The rear right motor of a folding drone is closed from below by this part, which also forms a landing foot; 200,000 a year. Heights are from the arm's underside beside the motor, distances from the arm's hinge. The arm is a channel 4.8 mm wide inside. Its underside is 3.2 mm higher near the hinge and comes down in an S between 28.2 and 36.2 mm out. The first 6 mm must stay clear of the body. The motor axis is 43.2 mm out, and the motor, 7 mm across and hot in use, ends 5.4 mm down, where two 0.6 mm leads emerge and turn back up into the arm. The arm's sleeve round the motor ends 1.7 mm up. A bar on the arm, 4.85 mm beyond the motor axis and 1.0 to 2.2 mm up, can hold the part, as can a boss for a 1.4 mm screw, 18 mm out. The floor lies 9.4 mm down. A propeller guard takes a 2 mm peg 34.4 mm out. The motor must come out for repair.

The plate, 1 mm thick, has to follow the arm's S so that it stays flush. I mould it in ABS together with a cup of 7.2 mm bore round the motor's tail. The plate starts 6.3 mm out, clear of the body, so the cover comes off with one screw.

Inside the cup four ribs end 0.1 mm below the motor and stop it from backing out. A duct on the hinge side leads the wires up, and three slots in the cup cool the motor.

The cup's bottom is only 2 mm above the floor, so a 3.6 mm stub is foot enough. It is hollow, which keeps its walls near 1 mm and avoids a sink mark. Beyond the motor, a slit hook, 2.6 mm wide, snaps over the arm's bar with a 0.3 mm catch. The guard's peg stands 2.6 mm down, with a web to the duct.

CAD program (FreeCAD, mm):

```python
"""Rear right cover. x runs from the arm's hinge to the motor, z from the arm's underside near the hinge, 3.2 mm above its underside beside the motor.
The cup, duct, hook and foot are first drawn about the motor's axis, with z from the underside beside the motor."""

import math
import FreeCAD as App
import Part
from FreeCAD import Vector

THIN = 1.0
THICK = 1.2
DRAFT, ROUND_DRAFT, RIB_DRAFT = 1.0, 0.8, 0.6  # degrees
FIT, PLAY, LEAD_IN = 0.05, 0.2, 0.3  # gap at a seam, gap at a moving face, chamfer
CLEAR_D = 1.6
SPOT_D = 3.0
MOTOR_D = 7
MOTOR_L = 16
ARM_Z, ARM_L, ARM_W = 12.6, 43.2, 7.2
DROP = 3.2
SCREW_X = 18
PEG_L = 2.6
COVER_X = 6.3
CUP_SLOTS = (0, 90, 270)
ARM_H = 4.8
STEP_R = 5.8
STEP_UNDER_X = 28.2
ARM_SPOT_DEPTH = 0.3  # under the screw's head
POD_TOP = 11.8
BAND_Z = (1.7, 4.9)
MOTOR_Z = POD_TOP - THICK  # the can's shoulder
SLOT_ROOT_R = 3.2
CUP_D, CUP_BORE, CUP_Z, CUP_SLOT_W, CUP_SLOT_H = 9.1, 7.2, -7.4, 1.7, 4.6
CUP_RIB_R, CUP_RIB_ANGLES = 2.6, (45, 135, 225, 315)  # these keep the motor from backing out
DUCT_R = 6.6
DUCT_W = 3.6
LOOP_R = (4.85, 5.9)
LOOP_Z = (1.0, 2.2)
HOOK_W, HOOK_R, HOOK_TOP, HOOK_BARB = 2.6, (4.25, 4.75), 3.4, 0.3  # its back leans away from the can to the first radius; its face has the second
HOOK_ROOT_Z, HOOK_SLIT = -2.3, 0.4  # two slits let the hook spring, since the loop is too thick to
PEG_D, PEG_BACK, PEG_WEB = 2.0, 8.8, 0.9  # takes a propeller guard; a web ties it to the duct
FOOT_D = 3.6

ORIGIN, UP = Vector(0, 0, 0), Vector(0, 0, 1)


def tan(degrees):
    return math.tan(math.radians(degrees))


def block(x0, x1, width, z0, z1):
    """A box astride the x axis."""
    return Part.makeBox(x1 - x0, width, z1 - z0, Vector(x0, -width / 2, z0))


def section(points, width):
    """An (x, z) outline, extruded to a width astride the x axis."""
    corners = [Vector(x, -width / 2, z) for x, z in points]
    return Part.Face(Part.makePolygon(corners + corners[:1])).extrude(Vector(0, width, 0))


def turned(profile, x=0):
    """An (r, z) outline revolved about an upright axis."""
    corners = [Vector(x + r, 0, z) for r, z in profile]
    return Part.Face(Part.makePolygon(corners + corners[:1])).revolve(Vector(x, 0, 0), UP, 360)


def pin(x, d, z0, z1, draft=0, tip=0, mouth=0):
    """A round pin or core pin from z0 to z1. tip: chamfer on its end; mouth: flare at its root."""
    way, r = math.copysign(1, z1 - z0), d / 2
    end = r - abs(z1 - z0) * tan(draft)
    root = [(r + mouth, z0), (r, z0 + way * mouth)] if mouth else [(r, z0)]
    nose = [(end, z1 - way * tip), (end - tip, z1)] if tip else [(end, z1)]
    return turned([(0, z0), *root, *nose, (0, z1)], x)


def plate():
    """The cover's strip under the arm. It steps down along the arm's underside."""
    run, angle = math.sqrt(4 * STEP_R * DROP - DROP ** 2), math.acos(1 - DROP / (2 * STEP_R))
    width = ARM_W - 2 * (THICK + 2 * FIT + 0.01)
    x0, x1 = COVER_X, ARM_L - 2.5  # it ends clear of the shell, and comes off the open arm

    def high(r, a):
        return Vector(STEP_UNDER_X + r * math.sin(a), -width / 2, -STEP_R + r * math.cos(a))

    def low(r, a):
        return Vector(STEP_UNDER_X + run - r * math.sin(a), -width / 2, STEP_R - DROP - r * math.cos(a))

    lines, starts, finishes = [], [], []
    for rise in (0, THIN):
        r_high, r_low = STEP_R + rise, STEP_R - rise
        start, finish = Vector(x0, -width / 2, rise), Vector(x1, -width / 2, rise - DROP)
        a, middle, b = high(r_high, 0), high(r_high, angle), low(r_low, 0)
        lines.append([Part.makeLine(start, a),
                      Part.Arc(a, high(r_high, angle / 2), middle).toShape(),
                      Part.Arc(middle, low(r_low, angle / 2), b).toShape(),
                      Part.makeLine(b, finish)])
        starts.append(start)
        finishes.append(finish)
    bottom, top = lines
    outline = Part.Wire(bottom + [Part.makeLine(*finishes)] + top[::-1] + [Part.makeLine(*starts[::-1])])
    return Part.Face(outline).extrude(Vector(0, width, 0))


def radial_slot(width, z0, z1, r0):
    """A slot through a round wall, open at z0 and round at z1."""
    way = math.copysign(1, z1 - z0)
    flare = width / 2 + abs(z1 - z0) * tan(DRAFT)
    a, b = Vector(r0, width / 2, z1 - way * width / 2), Vector(r0, -width / 2, z1 - way * width / 2)
    end = Part.Arc(a, Vector(r0, 0, z1), b).toShape()
    sides = Part.makePolygon([b, Vector(r0, -flare, z0), Vector(r0, flare, z0), a])
    return Part.Face(Part.Wire([end] + sides.Edges)).extrude(Vector(3, 0, 0))


def duct(inset, z0, z1):
    """The motor's leads rise in this, beside the can."""
    corner = 1.2
    x0, x1, y = corner - DUCT_R, -corner, DUCT_W / 2 - corner
    rings = []
    for z in (z0, z1):
        r = corner - inset + (z - z0) * tan(RIB_DRAFT)
        arcs = [Part.makeCircle(r, Vector(cx, cy, z), UP, a, a + 90)
                for cx, cy, a in ((x1, y, 0), (x0, y, 90), (x0, -y, 180), (x1, -y, 270))]
        edges = []
        for arc, following in zip(arcs, arcs[1:] + arcs[:1]):
            edges += [arc, Part.makeLine(arc.Vertexes[-1].Point, following.Vertexes[0].Point)]
        rings.append(Part.Wire(edges))
    return Part.makeLoft(rings, True, True)


def hook_slits():
    return block(MOTOR_D / 2 - 0.6, HOOK_R[1], HOOK_W + 2 * HOOK_SLIT, HOOK_ROOT_Z, HOOK_TOP)


floor = CUP_Z + THIN
at_pod = Vector(ARM_L, 0, -DROP)

cup = turned([(0, CUP_Z), (CUP_D / 2 + CUP_Z * tan(ROUND_DRAFT), CUP_Z), (CUP_D / 2, 0), (CUP_D / 2, BAND_Z[0]), (0, BAND_Z[0])])
rim = [e for e in cup.Edges if abs(e.CenterOfMass.z - CUP_Z) < 0.01 and isinstance(e.Curve, Part.Circle)]
cup = cup.makeFillet(0.4, rim)
cup = cup.fuse(duct(0, CUP_Z, THIN / 2)).removeSplitter()
cup = cup.cut(hook_slits())
barb, under, root = LOOP_R[0] + HOOK_BARB, LOOP_Z[1] + 2 * FIT, HOOK_ROOT_Z - PLAY
hook = section([(CUP_BORE / 2 - FIT, root), (CUP_D / 2 - FIT, root), (HOOK_R[1], LOOP_Z[0]), (HOOK_R[1], under), (barb, under), (barb, under + 0.25), (HOOK_R[1] - FIT, HOOK_TOP),
                (HOOK_R[0], HOOK_TOP), (HOOK_R[1] - THIN + FIT, LOOP_Z[0] + 0.4)], HOOK_W)
cup = cup.fuse(hook).removeSplitter()
cup = cup.fuse(pin(0, FOOT_D, CUP_Z, DROP - ARM_Z, 3 * DRAFT, LEAD_IN)).removeSplitter()
for angle in CUP_SLOTS:
    cup = cup.cut(radial_slot(CUP_SLOT_W, CUP_Z - FIT, CUP_Z + CUP_SLOT_H, SLOT_ROOT_R).rotated(ORIGIN, UP, angle))

room = pin(0, CUP_BORE, BAND_Z[0], floor, RIB_DRAFT, mouth=0.1)
for angle in CUP_RIB_ANGLES:
    room = room.cut(block(CUP_RIB_R, CUP_D, THIN, floor, MOTOR_Z - MOTOR_L - 2 * FIT).rotated(ORIGIN, UP, angle))
room = room.fuse(duct(THIN, floor, BAND_Z[0])).removeSplitter()
room = room.fuse(pin(0, FOOT_D - 2 * THIN, floor, DROP - ARM_Z + THIN, 3 * DRAFT)).removeSplitter()

cover = plate().fuse(cup.translated(at_pod)).removeSplitter()
cover = cover.cut(room.translated(at_pod))
peg = pin(ARM_L - PEG_BACK, PEG_D + 0.1, 0.8 - DROP, -DROP - PEG_L, DRAFT, 0.2)
web = block(ARM_L - PEG_BACK, ARM_L - DUCT_R + THIN / 2, THIN, -DROP - PEG_WEB, THIN / 2 - DROP)
cover = cover.fuse(peg).fuse(web).removeSplitter()
cover = cover.cut(Part.makeCylinder(SPOT_D / 2, ARM_SPOT_DEPTH, Vector(SCREW_X, 0, 0)))
cover = cover.cut(Part.makeCylinder(CLEAR_D / 2, ARM_H, Vector(SCREW_X, 0, 0)))

result = cover.removeSplitter()
Part.show(result)
```
